- Job: hold a spray nozzle below a drone's arm, clear of the motor, and lead its hose in.
- Above: a socket with an 18.1 mm bore takes the top 22 mm, which is glued in.
- Below: the nozzle's shoulder is 120 mm under the rod's top end. A 15.9 mm spigot rises 12 mm from it and is glued into the rod, with the hose inlet in its end.
- Hose: 6 mm outside. It comes from a union 85 mm to the inboard side and 48 mm below the top end, and must reach the inlet without a kink.
- Load: leaves push the nozzle's tip, 195 mm below the top end, with 20 N from any side.
- Surroundings: rain and spray chemicals.
- Number: 1,200 a year. It hangs at the end of a long arm, so grams count.

Both neighbours call for a tube, 18 mm outside and 16 mm inside, so I saw 6061 tube with a 1 mm wall to 120 mm and anodise it. It weighs about 17 g.

The hose enters through a slot in the inboard side, 8 mm wide for a 6 mm hose. The slot is 30 mm long because the hose passes the wall at a slant. Its middle is 68 mm down. That leaves 25 mm between the slot and the spigot, in which the hose straightens before its inlet.

Without a drain, those 25 mm also hold water: rain and spray run in at the slot, the glued spigot shuts the tube below, and about 4 mL stands round the hose inlet. So a 4 mm drain hole goes through the inboard wall, with its middle 106 mm down, which puts its lower edge level with the spigot's end.

The slot is also the weakest place. At its upper end the push gives 20 N x 142 mm = 2.8 N m. The open section there has about 135 mm3, so the stress is 21 MPa, and a thin wall is enough. The slot takes one pass with a small end mill, and the drain hole is drilled in the same clamping.

CAD program (CadQuery, mm):

```python
"""Drop rod."""

import cadquery as cq

ROD_D = 18
ROD_WALL = 1
ROD_L = 120
ROD_SLOT_Z, ROD_SLOT_L, ROD_SLOT_W = -68, 30, 8
ROD_DRAIN_Z, ROD_DRAIN_D = -106, 4  # its lower edge is level with the spigot's end


def rod_slot():
    """The way in for the hose, in y and z."""
    return cq.Workplane("YZ").center(0, ROD_SLOT_Z).slot2D(ROD_SLOT_L, ROD_SLOT_W, 90)


rod = cq.Workplane("XY").circle(ROD_D / 2).circle(ROD_D / 2 - ROD_WALL).extrude(-ROD_L)
rod = rod.cut(rod_slot().extrude(-ROD_D))
drain = cq.Workplane("YZ").center(0, ROD_DRAIN_Z).circle(ROD_DRAIN_D / 2).extrude(-ROD_D)
rod = rod.cut(drain)  # drain, through the inboard wall only

result = rod
```
